- Spaces the two decks of a camera drone at the nose and clamps a camera cheek between them.
- The decks are 20 mm apart. A 2 mm tab of the cheek lies against each end of this part, with a 3.2 mm hole on its axis.
- M3 screws, 8 mm long, enter from both ends: through 1.2 mm of deck and the tab above, through 2.5 mm of deck and the tab below.
- Near its tabs the cheek's rear edge stands 2.7 mm ahead of the axis, and should come to rest on this part if the nose is struck hard.
- Load: 20 N across the nose, half of what the camera mount must take.
- Six a year, for dry indoor use.

Two tabs take 4 mm of the 20 mm gap, so the standoff is 16 mm long. The screws engage 4.8 mm at the top and 3.5 mm at the bottom. A metal thread suits such short engagement and repeated opening, so I turn the part from 6061-T6 bar, tap it M3 at both ends and anodise it.

At 5 mm across it leaves 0.2 mm to the cheek's edge, which it backs up after a hard blow. One millimetre of wall remains round the thread. Even with 20 N at the middle of the whole 20 mm span, bending gives 20 × 20 / 4 / 10.7 = 9 MPa.

The core is drilled right through, and each thread runs 7.6 mm deep, beyond the screw's reach. Small 0.2 mm chamfers break the end edges.

CAD program (build123d, mm):

```python
"""Nose standoff."""

from build123d import *

M3_CORE = 2.5
STANDOFF_D = 5
GAP = 20
STANDOFF_TAP, STANDOFF_CHAMFER = 7.6, 0.2   # M3 at both ends
CHEEK_TAB_T = 2
NOSE_GAP = GAP - 2 * CHEEK_TAB_T
BOTTOM = (Align.CENTER, Align.CENTER, Align.MIN)
length = NOSE_GAP

with BuildPart() as part:
    Cylinder(STANDOFF_D / 2, length, align=BOTTOM)
    chamfer(part.edges().filter_by(GeomType.CIRCLE), STANDOFF_CHAMFER)
    Hole(M3_CORE / 2)
    with Locations(Plane.XY.offset(length), Plane.YX):
        Hole(3 / 2, STANDOFF_TAP)

result = part.part
```
